A scrubbing roller in a pool robot is turned from one end by a gear with a hexagonal socket. This part closes that end of the roller and takes the torque from the gear.

Measured outward from the end face of the roller's core:
- The core is a PVC tube of 25 mm bore. Two rubber mats, 35 mm across, lie round it and end at the same face; they must not creep out lengthwise.
- The socket's mouth is at 4 mm. It is 8.4 mm across flats, tapers slightly and is 6.3 mm deep.
- To take the roller out, its other end is swung clear first and this end is then drawn off the socket, so the joint must slide freely.

Torque reaches 0.5 N m if the roller jams. The roller should fill with water quickly when the robot is put in the pool. Needed: 60,000 a year.

Torque passes from hexagon to tube, so I make both ends of that path in one ASA moulding: a hexagonal stub outside, and a plug that is glued into the core.

The stub is 8 mm across flats, which leaves 0.2 mm a side in the socket. It reaches 5.3 mm in and stays 1 mm off the floor. At 0.5 N m its root sees about 500 / 92 = 5 MPa, low for ASA. A blind 3.6 mm hole from behind keeps it from sinking, and its end is chamfered to find the socket.

The plug is 14 mm long and formed as a ring about 2 mm thick, not a solid disc, for the same reason. Between them is a flange 3 mm thick and 38 mm across. It overlaps the 35 mm mats and so keeps them in, and clears the gear's face by 1 mm.

Two 3.5 mm holes through the flange let water into the core.

The model, in OpenSCAD:

```openscad
// Roller drive end. z runs outward along the roller's axis from the middle of its length; the core's end face is at z = 110.

$fn = 96;

DRAFT = 1;
LEAST_DRAFT = 0.6;
ROLLER_X = 113;
CORE_X = 110;
CORE_BORE_R = 12.5;
ROLLER_CAP_D = 38;
ROLLER_CAP_ROUND = 1;
ROLLER_PLUG_L = 14;
SOCKET_AF = 8;
STUB_X = 119.3;
STUB_CHAMFER = 0.5;
AIR_HOLE_D = 3.5;
SIGNS = [1, -1];

function lean(height, draft = DRAFT) = abs(height) * tan(draft);

// A round core pin, d across at z0, that narrows toward z1.
module pin(d, z0, z1, draft = DRAFT) {
    translate([0, 0, z0])
        cylinder(h = z1 - z0, r1 = d / 2, r2 = d / 2 - lean(z1 - z0, draft));
}

// Flange and plug, which both ends of the roller have.
module roller_cap() {
    plug = CORE_BORE_R - 0.05;
    end = CORE_X - ROLLER_PLUG_L;
    r = ROLLER_CAP_ROUND;
    rotate_extrude()
        polygon(concat(
            [[0, ROLLER_X]],
            [for (a = [90:-7.5:0]) [ROLLER_CAP_D / 2 - r + r * cos(a), ROLLER_X - r + r * sin(a)]],
            [
                [ROLLER_CAP_D / 2, CORE_X],
                [plug, CORE_X],
                [plug - lean(ROLLER_PLUG_L, LEAST_DRAFT), end + 0.6],
                [plug - 0.7, end],
                [plug - 2, end],
                [plug - 2.3, CORE_X],
                [0, CORE_X]
            ]
        ));
}

// Drafted hexagon with a chamfered tip, rooted 1 mm deep in the flange.
module stub() {
    flat = SOCKET_AF / 2;
    shoulder = STUB_X - STUB_CHAMFER;
    to_corner = 1 / cos(30);
    rotate_extrude($fn = 6)
        polygon([
            [0, ROLLER_X - 1],
            [flat * to_corner, ROLLER_X - 1],
            [flat * to_corner, ROLLER_X],
            [(flat - lean(shoulder - ROLLER_X, LEAST_DRAFT)) * to_corner, shoulder],
            [(flat - lean(STUB_X - ROLLER_X, LEAST_DRAFT) - STUB_CHAMFER) * to_corner, STUB_X],
            [0, STUB_X]
        ]);
}

difference() {
    union() {
        roller_cap();
        stub();
    }
    pin(SOCKET_AF - 4.4, CORE_X - 1, STUB_X - 2);
    for (s = SIGNS)  // flood the core
        translate([0, s * 0.6 * CORE_BORE_R, 0])
            pin(AIR_HOLE_D, CORE_X - 1, ROLLER_X + 1, 0);
}
```
